A drone's camera gimbal hangs on rubber dampers, to keep vibration out of the pictures. This bracket ties the rear left damper to the airframe.

Datum: the axis of an M2 screw that comes up from below, at the flat underside of the frame's lug. The lug reaches 2.2 mm ahead of the axis.

- Damper: it lies sideways, with its axis 9.9 mm ahead of the datum and 7 mm above it. Its inner shoulder is 3.4 mm inboard of the datum, and its body runs outboard from there.
- The damper is pulled through a round hole of 4 mm; its neck takes a wall up to 1.4 mm thick.
- A cover is held by the same screw and presses from below.
- Load: 7 N at the damper in any direction, from a hard landing.
- Outdoors, -10 to 40 °C.
- One per aircraft, 4,000 a year.

The screw face is level and the damper's face is upright, so one bent sheet joins them. At 4,000 a year it is laser-cut and bent, with no press tool to pay for. Stainless 304 needs no coating outdoors.

The sheet is 1.2 mm thick, which fits the damper's 1.4 mm neck. An upright leaf, 8.8 mm wide, carries the 4 mm hole. The foot runs back from it to a 2.2 mm screw hole and lies flat between frame and cover.

The foot is the weak place. It bends at the lug's front edge, where it is 4.6 mm wide. The damper lies 7.7 mm ahead of that edge and 7.6 mm above the middle of the sheet, so a pull up and back has the longest lever, 10.8 mm: 7 x 10.8 / (4.6 x 1.2² / 6) = 68 MPa, about a third of the steel's yield strength.

The inside bend radius equals the sheet's thickness, so the bend doesn't crack. The leaf's upper corners are rounded round the damper.

The model, in FreeCAD:

```python
"""Left damper tab, drawn in the aircraft's coordinates: the brief's datum lies at (13.4, -43.6, 30), ahead is -y, outboard +x and up +z."""

import math
import FreeCAD as App
import Part
from FreeCAD import Vector

DAMPER_EYE = 4
REAR_DAMPER = (-53.5, 37)
TAB_X = 8.8
TAB_T = 1.2
TAB_SCREW = (13.4, -43.6)
FOOT = 30


def outline(corners, z=0.0):
    """A polygon of (x, y, corner radius)."""
    points = [Vector(c[0], c[1], z) for c in corners]
    arcs, edges = [], []
    for k, corner in enumerate(corners):
        tip = points[k]
        u = (tip - points[k - 1]).normalize()
        v = (points[(k + 1) % len(points)] - tip).normalize()
        turn = u.getAngle(v)
        r = corner[2] if len(corner) > 2 else 0
        run = r * math.tan(turn / 2)
        middle = tip + (v - u).normalize() * (r / math.cos(turn / 2) - r)
        arcs.append((tip - u * run, middle, tip + v * run, r))
    for (a, m, b, r), after in zip(arcs, arcs[1:] + arcs[:1]):
        if r:
            edges.append(Part.Arc(a, m, b).toShape())
        edges.append(Part.makeLine(b, after[0]))
    return Part.Wire(edges)


def prism(corners, z0, z1):
    """From z0 to z1."""
    return Part.Face(outline(corners, z0)).extrude(Vector(0, 0, z1 - z0))


def across(corners, x0, x1):
    """A side view (y, z) drawn from x0 to x1."""
    side_view = App.Placement(Vector(0, 0, 0), App.Rotation(Vector(1, 1, 1), 120))
    return prism(corners, x0, x1).transformed(side_view.toMatrix())


def tab_leaves():
    """The foot in plan and the upright from the side, each as far as the bend."""
    (y, z), root = REAR_DAMPER, TAB_X + 2 * TAB_T
    foot = [(root, y - 3), (root + 3.6, y - 3, 1), (TAB_SCREW[0] + 2.9, TAB_SCREW[1] + 2.5, 2.4), (root, TAB_SCREW[1] + 2.5, 2)]
    upright = [(y - 3, FOOT + TAB_T), (y + 4.4, FOOT + TAB_T), (y + 4.4, z + 4.4, 4.2), (y - 4.4, z + 4.4, 4.2), (y - 4.4, z - 2, 2)]
    return foot, upright


(y, z), root, (foot, upright) = REAR_DAMPER, TAB_X + 2 * TAB_T, tab_leaves()

# The bend turns the upright's lower end down and outboard into the foot
bend_end = [(TAB_X, y - 3), (TAB_X, y + 4.4), (TAB_X + TAB_T, y + 4.4), (TAB_X + TAB_T, y - 3)]
bend = Part.Face(outline(bend_end, FOOT + TAB_T)).revolve(Vector(root, 0, FOOT + TAB_T), Vector(0, -1, 0), 90)

tab = prism(foot, FOOT - TAB_T, FOOT).multiFuse([across(upright, TAB_X, TAB_X + TAB_T), bend]).removeSplitter()

screw_hole = Part.makeCylinder(2.2 / 2, 15, Vector(*TAB_SCREW, 20))
damper_hole = Part.makeCylinder(DAMPER_EYE / 2, 20, Vector(0, y, z), Vector(1, 0, 0))
tab = tab.cut(screw_hole).cut(damper_hole)

result = tab
Part.show(result)
```
